- The face to which customers bolt their grippers, at the end of a robot arm; 300 a year.
- Datum: the output face of the last reducer, z = 0, outward positive.
- Reducer output: Ø45, standing 4 mm out of a Ø54 housing. Eight M3 threads, 7.5 mm deep, on Ø34, the first at 22.5°; a Ø3 locating hole on the same circle, midway between two threads.
- Tool side at z = 17, to ISO 9409-1-40-4-M6: four M6 on Ø40 at 45°, a Ø6 locating hole on Ø40 at 0°, spigot Ø50 h8, recess Ø25 H7.
- Load: 6 kg centred 100 mm off the face, about 11 N m of tilting at the face; 23 N m of turning torque.
- A Ø3 gauge pin in the rim marks zero.
- Tools are changed often, in shop air.

Two bolt patterns of nearly the same size share one small disc, and customers will wear the outer one. C45 gives durable M6 threads and survives thin webs. Aluminium threads would suffer from frequent changes.

The flange is turned, Ø57 at its widest. At the back a Ø45 recess, 3 mm deep, centres it on the reducer's output and stays 1 mm clear of the housing.

Each M6 thread lies midway between two M3 holes. The M3 heads bear 6.5 mm below the face, in counterbores, which leaves 1.7 mm of metal between counterbore and thread. At 3 kN a screw, friction holds 8 × 3,000 × 0.15 × 0.017 = 61 N m, against 23 in use.

The M6 threads are 9 mm deep. A reamed Ø2 hole at the back takes the shank of a stepped pin that sets the angle. Blackening gives light protection.

The model, in OpenSCAD:

```openscad
// Tool flange.

$fn = 96;

EDGE = 0.5;  // lead-in on every turned edge, bore and spigot
PLAY = 0.04;
PITCH_M6 = 1;
CLEAR_M3 = 3.4;  // ISO 273, medium
DRILL_POINT = tan(31);  // length of a drill's cone over its radius
LEAD = 0.6;  // cutters start this far outside the work

SW14_OUT = 45;
SW14_OUT_PCD = 34;
SW14_OUT_SCREWS = 8;
SW14_DOWEL_LENGTH = 8;
SW14_DOWEL_SHANK = 2;
SW_PILOT = 3;

TOOL_D = 57;
TOOL_L = 17;
TOOL_PCD = 40;
TOOL_SPIGOT = [50 - PLAY / 2, 6.5];  // diameter and length
TOOL_RECESS = [25, 6];  // diameter and depth
TOOL_STEP = TOOL_L - TOOL_SPIGOT[1];

// An (r, z) outline with its square outside corners chamfered.
TOOL_PROFILE = [
    [0, 0],
    [SW14_OUT / 2, 0],
    [SW14_OUT / 2, -SW_PILOT + EDGE],
    [SW14_OUT / 2 + EDGE, -SW_PILOT],
    [TOOL_D / 2 - EDGE, -SW_PILOT],
    [TOOL_D / 2, -SW_PILOT + EDGE],
    [TOOL_D / 2, TOOL_STEP - EDGE],
    [TOOL_D / 2 - EDGE, TOOL_STEP],
    [TOOL_SPIGOT[0] / 2, TOOL_STEP],
    [TOOL_SPIGOT[0] / 2, TOOL_L - EDGE],
    [TOOL_SPIGOT[0] / 2 - EDGE, TOOL_L],
    [TOOL_RECESS[0] / 2 + EDGE, TOOL_L],
    [TOOL_RECESS[0] / 2, TOOL_L - EDGE],
    [TOOL_RECESS[0] / 2, TOOL_L - TOOL_RECESS[1]],
    [0, TOOL_L - TOOL_RECESS[1]]
];

// Places on a bolt circle, evenly spaced.
module circle_of(pcd, count, start = 0)
    for (k = [0 : count - 1])
        rotate([0, 0, start + 360 * k / count])
            translate([pcd / 2, 0, 0])
                children();

// The holes go down from z = 0, with z pointing out of the work.
module bore(d, depth)
    translate([0, 0, -depth])
        cylinder(d = d, h = depth + LEAD);

module blind(d, depth)
    rotate_extrude()
        polygon([
            [0, LEAD],
            [0, -depth - DRILL_POINT * d / 2],
            [d / 2, -depth],
            [d / 2, LEAD]
        ]);

module tapped(d, pitch, depth) {
    bore(d, depth);
    blind(d - pitch, depth + 3 * pitch);
}

module clear(d, depth, counter) {
    bore(d, depth + LEAD);
    bore(counter[0], counter[1]);
}

// Each axis has one on either side of its joint. At the axis' zero the two are parallel, and a gauge with two pins drops in
module zero_hole()
    blind(3, 6);

difference() {
    rotate_extrude()
        polygon(TOOL_PROFILE);

    translate([0, 0, TOOL_L]) {
        circle_of(SW14_OUT_PCD, SW14_OUT_SCREWS, 22.5)
            clear(CLEAR_M3, TOOL_L, counter = [6.2, 6.5]);
        circle_of(TOOL_PCD, 4, 45)
            tapped(6, PITCH_M6, 9);
        circle_of(TOOL_PCD, 1)
            blind(6, 8);
    }

    // On the bolt circle, between the second screw and the third
    circle_of(SW14_OUT_PCD, 1, 22.5 + 1.5 * 360 / SW14_OUT_SCREWS)
        rotate([180, 0, 0])
            blind(SW14_DOWEL_SHANK, SW14_DOWEL_LENGTH / 2 + 0.5);

    translate([-TOOL_D / 2, 0, 5])
        rotate([0, -90, 0])
            zero_hole();
}
```
